The thumb mechanism of a hand exoskeleton ends in a steel rail, which is clamped under a 3 mm aluminium plate. The clamp's counterpart under the rail is wanted. Datum: middle of the clamp, x along the rail.

- The rail is 14 mm wide and 4 mm thick. Its underside is hollow over the middle 9.4 mm.
- Its edges have round notches of 5.2 mm diameter, centred 8.5 mm either side of the middle and 5 mm apart along x.
- Four M2.5 x 8 screws come through the plate from above at (±7.5, ±8.5), with their heads sunk 0.5 mm.
- The rail must be settable in 5 mm steps and never slip along x under 31 N.
- A blocked thumb tips the rail with 4.4 N m about the datum.
- 150 a year.

Friction alone should not hold a setting that a therapist relies on, so the rail is locked by shape. Four round teeth, 5 mm across, stand in its edge notches and reach 1 mm into the rail on each side. Loosen the screws, drop the piece, and the rail moves on by one notch.

The teeth are also the nuts. Each is tapped M2.5 right through, which gives the screw over 5 mm of thread in a plate only 2 mm thick. They are 3.9 mm high against the rail's 4 mm, so the plate clamps the rail before a tooth touches the sheet above.

The tipping load puts 4,400 / 15 / 2 = about 150 N on a screw. Tightening puts on more: at 0.3 N m an M2.5 screw pulls some 300 / (0.2 x 2.5) = 600 N. The rail's solid edge is some 2.7 mm away from the screw, so with both loads, 750 N, the plate sees about 300 MPa over a 10 mm width. Aluminium 7075 yields near 500 MPa, so it takes that and holds the small threads, but the screws must not be tightened beyond 0.3 N m. Teeth, threads and outline are milled in one setting, then the back.

CAD program (CadQuery, mm):

```python
"""Engagement piece."""

import cadquery as cq

TEETH_X, TEETH_Z, TOOTH_D = (-52, -37), 8.5, 5
TOOTH_H, ENGAGE_T = 3.9, 2


def make_engagement_piece():
    """Four round teeth stand in the thumb rail's recesses and take the screws that clamp it."""
    pitch_x, pitch_y = TEETH_X[1] - TEETH_X[0], 2 * TEETH_Z
    return (
        cq.Workplane("XY")
        .rect(pitch_x + TOOTH_D + 0.6, pitch_y + TOOTH_D + 0.6)
        .extrude(-ENGAGE_T)
        .edges("|Z")
        .fillet(TOOTH_D / 2 + 0.3)
        .union(
            cq.Workplane("XY")
            .rarray(pitch_x, pitch_y, 2, 2)
            .circle(TOOTH_D / 2)
            .extrude(TOOTH_H)
        )
        .cut(
            cq.Workplane("XY")
            .rarray(pitch_x, pitch_y, 2, 2)
            .circle(1.25)
            .extrude(10, both=True)
        )
    )


result = make_engagement_piece()
```
